Sludge from a crawler's nozzle must pass along its boom to a flexible hose, at 12 m³/h, with shells and stones of up to 18 mm in it. Positions are forward and up from the boom's hinge axis. The nozzle's leg, a tube of 50 mm outside and 46 mm inside, butts on at 681 forward and 89 down, and points 65° below level. A hose with a 50 mm cuff, 45 mm long, comes from behind and above and should end about 200 forward of the hinge. Between the two, the piece lies on a 28 mm stainless tube whose centre is 39 below the hinge, and is welded to it. That tube is straight at first, and from 544 forward bends down by 65° on a centre-line radius of 111, under the piece and touching it as far as the leg. A snag can bend the boom with 200 N m. One is made, for salt water.

A smooth bore with no joints gives stones nothing to catch on, so this is one bent tube of 316, 50 × 2 mm, which matches the leg. In its 46 mm bore 12 m³/h runs at 2.0 m/s.

The middle is straight and level with the hinge, where it rests on the 28 mm tube all along. In front it bends down by 65° to meet the leg, and is cut off about 2 mm behind that bend. At the rear it rises by 20°, so the hose leaves clear of the boom. The straight there is about 84 mm long, enough for the 45 mm cuff.

Both bends have a centre-line radius of 150 mm, three diameters. That suits one bending tool, keeps the tube round and lets stones through. Even if the pipe took the snag's 200 N m alone, its section of 3,480 mm³ would see 57 MPa.

The model, in FreeCAD:

```python
"""Boom pipe."""

import math
import FreeCAD as App
import Part
from FreeCAD import Vector

PIPE_D = 50
PIPE_WALL = 2
PIPE_KNEE, PIPE_TAIL, PIPE_RISE = 300, 110, 20  # the hose's end of the pipe lifts off the boom tube
PIPE_CORNER, PIPE_BEND, PIPE_R, PIPE_LEG = 640, 65, 150, 272
LEG_L = 174


def onward(corner, length, degrees):
    angle = math.radians(degrees)
    return corner + Vector(length * math.cos(angle), 0, length * math.sin(angle))


def pipe_line():
    knee, corner = Vector(PIPE_KNEE, 0, 0), Vector(PIPE_CORNER, 0, 0)
    return [onward(knee, PIPE_TAIL, 180 - PIPE_RISE), knee, corner, onward(corner, PIPE_LEG - LEG_L, -PIPE_BEND)]


def rounded_path(points, radius):
    edges = []
    start = points[0]
    for before, corner, after in zip(points, points[1:], points[2:]):
        u = (before - corner).normalize()
        v = (after - corner).normalize()
        half = u.getAngle(v) / 2
        setback = radius / math.tan(half)
        arc_start = corner + u * setback
        arc_mid = corner + (u + v).normalize() * (radius / math.sin(half) - radius)
        arc_end = corner + v * setback
        edges.append(Part.LineSegment(start, arc_start).toShape())
        edges.append(Part.Arc(arc_start, arc_mid, arc_end).toShape())
        start = arc_end
    edges.append(Part.LineSegment(start, points[-1]).toShape())
    return Part.Wire(edges)


d = PIPE_D
wall = PIPE_WALL
points = pipe_line()
radius = PIPE_R

path = rounded_path(points, radius)
direction = points[1] - points[0]
outer = Part.Wire([Part.makeCircle(d / 2, points[0], direction)])
inner = Part.Wire([Part.makeCircle(d / 2 - wall, points[0], direction)])
tube = path.makePipeShell([outer], True, False).cut(path.makePipeShell([inner], True, False))

result = tube
Part.show(result)
```
